We need the input sun of a planetary gearbox that slows a winch motor by 6:1 in this stage. The ring gear is fixed and has 85 teeth of module 1. One sun per winch, 4,000 a year.

Datum z = 0 is the near end of the three planets. They have 34 teeth, a profile shift of -0.3 and 12 mm of face, on 25.5 mm centres. A carrier plate ends at z = -0.5. From z = 12.5 to 15.5 the carrier's other side leaves a 21 mm opening. A flanged bronze bush, 12 mm bore, runs from z = 16 to 24 and steadies the sun.

A loose hexagon shaft, 8 mm across flats, drives the sun and passes right through it. Torque is 8.4 N m at full pull and 12 N m at most. The gearbox is packed with grease.

For 6:1 with an 85-tooth ring, the sun needs 85 / 5 = 17 teeth. I give it a profile shift of +0.3, which matches the planets' -0.3, keeps the 25.5 mm centres and thickens the small gear's teeth.

The tip diameter is 19.6 mm, so the sun passes through the carrier's 21 mm opening. That lets the teeth run on to z = 15.5, where their end stands 0.5 mm off the bush. Beyond it an 11.95 mm journal fills the bush to z = 24.

The hexagon hole is 8.15 mm across flats and goes right through, so the shaft can slide and the hole can be broached. At its corners 1.27 mm of wall remains in the journal and 2.8 mm under the teeth.

Each planet takes 12 / 3 / 0.0085 = 470 N at most. Case-hardening steel 16MnCr5 gives the teeth and journal a hard surface over a tough core. The sun is turned, hobbed, broached and hardened.

CAD program (CadQuery, mm):

```python
"""First sun."""

from math import acos, cos, degrees, pi, radians, sin, tan
import cadquery as cq

RING_X = 141
HEX_HOLE = 8.15
SHIFT = 0.3
BACKLASH = 0.08
GAP = 0.5
WASHER_T = 1.5
LIGHT = dict(module=1, sun=17, planet=34, ring=85, d=81, plate=6, width=12, cover=3, opening=21, pin=10, bore=12, bush=12)
HEAVY = dict(module=1.75, sun=12, planet=24, ring=60, d=96, plate=15, width=24, cover=3, opening=32, pin=16, bore=18, bush=20)  # pin, bore, bush: ISO 3547 bushes
LIGHT_L, HEAVY_L = (s["plate"] + s["width"] + s["cover"] + 2 * GAP for s in (LIGHT, HEAVY))
THIRD_X = RING_X - 1.5
SECOND_X = THIRD_X + HEAVY_L + WASHER_T + GAP
FIRST_X = SECOND_X + LIGHT_L + WASHER_T + GAP
BUSH_X = FIRST_X + LIGHT_L + GAP
BUSH_BORE = 12
BUSH_L = 8


def polar(radius, angle):
    return radius * cos(radians(angle)), radius * sin(radians(angle))


def turned(outside):
    """A round body from its outside, as (radius, z) with z rising."""
    profile = [(0, outside[0][1]), *outside, (0, outside[-1][1])]
    return cq.Workplane("XZ").polyline(profile).close().revolve(360, (0, 0, 0), (0, 1, 0))


def barrel(d, length, edge=0.5):
    """The outside of a cylinder with chamfered ends."""
    return [(d / 2 - edge, 0), (d / 2, edge), (d / 2, length - edge), (d / 2 - edge, length)]


def flank(module, teeth, shift, thin, low, high):
    """One involute flank from radius low to high, as (radius, degrees from the tooth's middle)."""
    pressure = radians(20)
    base = module * teeth / 2 * cos(pressure)
    half = (pi / 2 + 2 * shift * tan(pressure) - thin / module) / teeth + tan(pressure) - pressure
    start = max(base, low)
    radii = [start + (high - start) * (k / 4) ** 1.5 for k in range(5)]
    return [(r, degrees(half - tan(acos(base / r)) + acos(base / r))) for r in radii]


def toothed(module, teeth, shift, thin, low, high):
    """Outline of involute teeth between two radii, one tooth on +x."""
    side, pitch = flank(module, teeth, shift, thin, low, high), 360 / teeth
    foot = side[0][1]
    outline = cq.Workplane("XY").moveTo(*polar(low, -foot))
    for k in range(teeth):
        middle = k * pitch
        rising = [polar(r, middle - a) for r, a in side]
        falling = [polar(r, middle + a) for r, a in reversed(side)]
        outline = (
            outline.lineTo(*rising[0])
            .spline(rising[1:], includeCurrent=True)
            .threePointArc(polar(high, middle), falling[0])
            .spline(falling[1:], includeCurrent=True)
            .lineTo(*polar(low, middle + foot))
            .threePointArc(polar(low, middle + pitch / 2), polar(low, middle + pitch - foot))
        )
    return outline.close()


def tip_d(module, teeth, shift):
    return module * (teeth + 2 + 2 * shift)


def gear(blank, length, module, teeth, shift):
    """The blank with its tooth gaps cut."""
    low, high = module * (teeth / 2 - 1.25 + shift), tip_d(module, teeth, shift) / 2 + 0.05
    return toothed(module, teeth, shift, BACKLASH, low, high).extrude(length).intersect(blank)


def sun_teeth(stage):
    return stage["module"], stage["sun"], SHIFT


FIRST_SUN_X = FIRST_X + LIGHT["plate"] + GAP
FIRST_SUN_W, FIRST_SUN_L, FIRST_SUN_R = BUSH_X - GAP - FIRST_SUN_X, BUSH_X + BUSH_L - FIRST_SUN_X, (BUSH_BORE - 0.05) / 2
FIRST_SUN = barrel(tip_d(*sun_teeth(LIGHT)), FIRST_SUN_W, 0.4) + [(FIRST_SUN_R, FIRST_SUN_W), (FIRST_SUN_R, FIRST_SUN_L - 0.4), (FIRST_SUN_R - 0.4, FIRST_SUN_L)]

hex_hole = cq.Workplane("XY").polygon(6, HEX_HOLE / cos(pi / 6)).extrude(FIRST_SUN_L)
sun = gear(turned(FIRST_SUN), FIRST_SUN_L, *sun_teeth(LIGHT)).cut(hex_hole)

result = sun
```
